Two cables from the controller, one for power and one for signals, plug into the back of a robot's base. This part carries their sockets and closes the opening.

From the opening's centre:
- The opening is 88 wide and 38 high. Four M3 threads lie on 76 × 47.
- The next panel above begins 29 mm up.
- Each socket has an M30 thread with a flat 14.2 from its axis, a Ø35 flange outside and a Ø34 ring nut inside.
- The socket shells must be earthed to the panel, and the earth wires need an M4 stud inside.
- The sockets must not turn when plugs are screwed on or pulled.
- The wired panel goes in from behind as one unit.
- Indoor use, 1,500 a year.

The ring nuts have to enter the opening with the panel. With the sockets 50 mm apart, the nuts reach 42 mm from the centre, and the opening ends at 44. Above and below, 2 mm is left as well.

The panel is a flat 98 × 56 mm plate, so it overlaps the opening on all sides and stops 1 mm short of its neighbour. Each 30.3 mm hole has a flat 14.35 mm from its centre, which keeps the socket from turning.

I choose 2 mm steel, laser-cut, since every feature is an outline or a hole. It is zinc plated and left unpainted, because paint would insulate the socket shells. A 4 mm hole, 11 mm off the centre line between the sockets, takes a self-clinching M4 earth stud, clear of both nuts. The fixing holes are 3.4 mm.

CAD program (CadQuery, mm):

```python
"""Connector panel, about the opening's centre: y points down, and z outward from the panel's inner face."""

import cadquery as cq

CLEAR = {2.5: 2.9, 3: 3.4, 4: 4.5, 5: 5.5, 6: 6.6, 8: 9}
PANEL = dict(wide=98, high=56, thick=2, screws=(76, 47), sockets=25, earth=(0, -11))
SOCKET = dict(thread=30, flat=14.2)  # 37 pins

sockets = [(-PANEL["sockets"], 0), (PANEL["sockets"], 0)]

panel = (
    cq.Workplane("XY")
    .rect(PANEL["wide"], PANEL["high"])
    .extrude(PANEL["thick"])
    .edges("|Z")
    .fillet(4)
    .faces(">Z")
    .workplane(origin=(0, 0, 0))
    .rarray(*PANEL["screws"], 2, 2)
    .hole(CLEAR[3])
    .pushPoints([PANEL["earth"]])
    .hole(4)  # for an M4 self-clinching stud
    .pushPoints(sockets)
    .hole(SOCKET["thread"] + 0.3)
)

# keeps the socket from turning
flats = (
    cq.Workplane("XY")
    .pushPoints([(u, SOCKET["flat"] + 0.15 + 2 / 2) for u, _ in sockets])
    .rect(SOCKET["thread"] / 2, 2)
    .extrude(PANEL["thick"])
)

result = panel.union(flats)
```
